This part is the front frame of a drive box slung under a robot: it closes the box round a hinged door.

Datum: bottom centre of the front face, x to the right, y into the box, z up, all in mm.
- The box is 262 wide and 246.5 high. Its 2 mm side walls begin at y = 1.5.
- At the top each side wall turns outward into a 2 mm ear, underside at z = 244.5, with a 2 mm inside bend radius.
- A flat lid lies on top at z = 246.5, bedded in sealant.
- The door is 200 × 222, centred on the face. Its rubber seal works in a gap of 4 all round.
- Two hinge brackets are welded behind the face, between x = -126 and -111, 60 above and below mid height. A closing finger goes behind the opposite edge.

It sees dust, splashes and the pull of the latch. Yearly need: 120.

The door and its seal's gap fix the opening at 208 × 230 mm. In a face of 262 × 246.5 that leaves 27 mm at each side, wide enough for the hinge brackets, but only 8.25 mm above and below. A flat frame with such thin bridges would twist when the latch pulls.

So the sheet, 1.5 mm DC01, is folded back 20 mm along both sides. The flanges stiffen the uprights that carry hinges and closing finger, and they overlap the box's walls, which hides the joint. Their inner faces stand 1.5 mm off the walls, as much as the bend radius.

Each flange stops 5 mm short of top and bottom. At the top it ends at z = 241.5, just below the bend of the ear, which starts at 242.5. Laser cutting and two bends make it; the steel takes the welds of the hinge brackets.

Two sets of corners help to keep dust and splashes out. The face's bottom corners are rounded by 4 mm, to follow the bend from the box's walls into its floor. The top ones are square, because the walls bend outward there: the same rounding would leave a hole under the lid at each side, 6 wide and 1.35 high. Cut square, they leave 2 × 0.5 mm, which the lid's sealant must fill.

The opening's corners have a radius of 4, as much as the gap, which is then 4 all round. A radius of 2 would widen it there to 2 + 2 × √2 = 4.8 mm, and the seal, 4.7 thick, wouldn't touch.

The part in CadQuery (millimetres):

```python
"""Box front."""

import cadquery as cq

SKIN, SKIN_R = 1.5, 1.5  # cabinet sheet and its inside bend radius
BELLY_Z = 400
BOX_L = 262
BOX_Z = 152
BOX_H = BELLY_Z - SKIN - BOX_Z  # up to its lid
BOX_RIM = 20  # the front's edges are folded back along the sides
BOX_DOOR_W = 200
BOX_DOOR_H = 222
DOOR_GAP = 4

r = SKIN_R + SKIN  # outside of the bends
x = BOX_L / 2 + r

folded = (
    cq.Workplane("XY", origin=(0, 0, 5))
    .moveTo(-x, BOX_RIM)
    .vLineTo(r)
    .tangentArcPoint((r, -r))
    .hLineTo(x - r)
    .tangentArcPoint((r, r))
    .vLineTo(BOX_RIM)
    .hLineTo(x - SKIN)
    .vLineTo(r)
    .tangentArcPoint((-SKIN_R, -SKIN_R))
    .hLineTo(r - x)
    .tangentArcPoint((-SKIN_R, SKIN_R))
    .vLineTo(BOX_RIM)
    .close()
    .extrude(BOX_H - 10)
)

# square at the top, to close the box under its lid
plate = (
    cq.Workplane("XZ", origin=(0, 0, BOX_H / 2))
    .rect(BOX_L, BOX_H)
    .extrude(-SKIN)
    .edges("|Y and <Z")
    .fillet(4)
)

# the seal's gap is the same round the corners
opening = (
    cq.Workplane("XZ", origin=(0, 0, BOX_H / 2))
    .rect(BOX_DOOR_W + 2 * DOOR_GAP, BOX_DOOR_H + 2 * DOOR_GAP)
    .extrude(-SKIN)
    .edges("|Y")
    .fillet(DOOR_GAP)
)

result = folded.union(plate).cut(opening)
```
